- Carries one end of both shafts of a gear pump and seals the gears' side faces. Delivery pressure, 20 MPa, holds it against them.
- Datum: the gears' side face, with the shafts at (0, 0) and (-22, 0).
- It slides endways in a figure-eight bore made of two circles of 25. Midway between the shafts, a suction slot 10 wide and a delivery slot 7 wide cut away the bore's two cusps over its whole length. The cover behind it stands 16 mm from the datum, plus up to 0.1 of play.
- Pressed-in bushes: 14 outside, 15 long, for 12 mm journals. Each shaft pushes with 2.1 kN.
- A moulded rubber seal 1.9 wide and 2.15 high lies between block and cover. A hard PA6 strip, 0.9 wide and 0.8 high, lies in a rebate along its inner edge and keeps the rubber out of the gap at the cover. Its inner edge runs 8 mm from each shaft axis, round the delivery side.
- Suction is at +y of the mesh, delivery at -y. Oil gets trapped between meshing teeth, and leakage past the bushes must return to suction. The cover has its own groove for the bushes' far ends.
- The gears are hardened steel at 1,400 r/min.
- 4,000 a year.

Hardened gears rub on this face under load, so it is tin bronze, CuSn12, milled from cast bar and lapped on both faces. The outline, two circles of 24.96, leaves 0.02 mm round the block, so it can follow the gears. Outline and bores are cut in one set-up, since they fix the gears' place in the housing.

The bushes sit 0.5 mm below both faces of the 16 mm length, out of reach of gear and cover. A small cone at the gear side leads them in.

In the back, a groove 2.5 wide and 1.8 deep takes the seal and squeezes it 16% without end play, and 12% with the full 0.1 mm. Only 1 mm of bronze remains between it and the bush's hole, which is the price of a large pressed area.

On the gear side, two slots 5 wide and 1 deep, starting 2 mm either side of the centre line, let trapped oil out. Narrow grooves lead bush leakage to suction.

The model, in OpenSCAD:

```openscad
// Bush block. The gears run on z = 0; the pressure seal lies in the back.

$fn = 96;

GROOVE_W = 2.5;
CENTRES = 22;
GEAR_BORE = 25;
PUMP_X = -CENTRES / 2;
BUSH_BLOCK_L = 16;
BUSH_D = 14;
BUSH_MOUTH = 15;
GEAR_AT = [[0, 0], [-CENTRES, 0]];
BUSH_BLOCK_D = 24.96;
WAIST_R = 3.5;
// the 3-shaped groove: 465 mm2 outside its inner wall press a block on the gears, 404 to 442 lift it
THREE_R = 8;
THREE_TURN = 11.75;
THREE_DEEP = 1.8;
TRAP_W = 5;
TRAP_Y = 2;
TRAP_DEEP = 1;
DRAIN_Y = 10;
eps = 0.01;

// Points of an arc, without its last one.
function arc(centre, r, from, to) =
    let (n = ceil(abs(to - from) / 360 * $fn))
    [for (i = [0 : n - 1])
        let (a = from + (to - from) * i / n)
        centre + r * [cos(a), sin(a)]];

function reversed(points) = [for (i = [len(points) - 1 : -1 : 0]) points[i]];

// At r from the journals: from the bore's wall beside the inlet, round each journal by the delivery side, and over the waist.
function three_line(r) =
    let (turn = THREE_TURN - r, beyond = GEAR_BORE / 2 + 1.5)
    concat(
        [[-turn, beyond]],
        arc([0, THREE_TURN], turn, 180, 270),
        arc(GEAR_AT[0], r, 90, -180),
        arc([PUMP_X, 0], CENTRES / 2 - r, 0, 180),
        arc(GEAR_AT[1], r, 0, -270),
        arc([-CENTRES, THREE_TURN], turn, -90, 0),
        [[turn - CENTRES, THREE_TURN], [turn - CENTRES, beyond]]
    );

// A strip along the low-pressure wall of the 3-shaped groove.
module three_strip(width) {
    polygon(concat(three_line(THREE_R), reversed(three_line(THREE_R + width))));
}

// What a cutter of that width sweeps along a line.
module band(line, width) {
    for (i = [0 : len(line) - 2])
        hull()
            for (p = [line[i], line[i + 1]])
                translate(p) circle(d = width);
}

// From both journals to the suction slot: the bushes' ends on the gear side see no pressure.
drain_line = [GEAR_AT[0], [PUMP_X, DRAIN_Y], GEAR_AT[1]];

module bush_block_outline() {
    offset(r = -WAIST_R) offset(delta = WAIST_R)
        for (p = GEAR_AT)
            translate(p) circle(d = BUSH_BLOCK_D);
}

difference() {
    linear_extrude(BUSH_BLOCK_L)
        difference() {
            bush_block_outline();
            for (p = GEAR_AT)
                translate(p) circle(d = BUSH_D);
        }

    for (p = GEAR_AT)
        translate([p[0], p[1], -eps])
            cylinder(h = BUSH_MOUTH / 2 + eps, r1 = BUSH_MOUTH / 2 + eps, r2 = 0);

    // these let out the oil that the mesh traps
    translate([0, 0, -eps])
        linear_extrude(TRAP_DEEP + eps) {
            for (s = [-1, 1])
                band([[PUMP_X, s * (TRAP_Y + TRAP_W / 2)],
                      [PUMP_X, s * (TRAP_Y + 3 * TRAP_W / 2)]], TRAP_W);
            band(drain_line, GROOVE_W);
        }

    translate([0, 0, BUSH_BLOCK_L - THREE_DEEP])
        linear_extrude(THREE_DEEP + eps)
            three_strip(GROOVE_W);
}
```
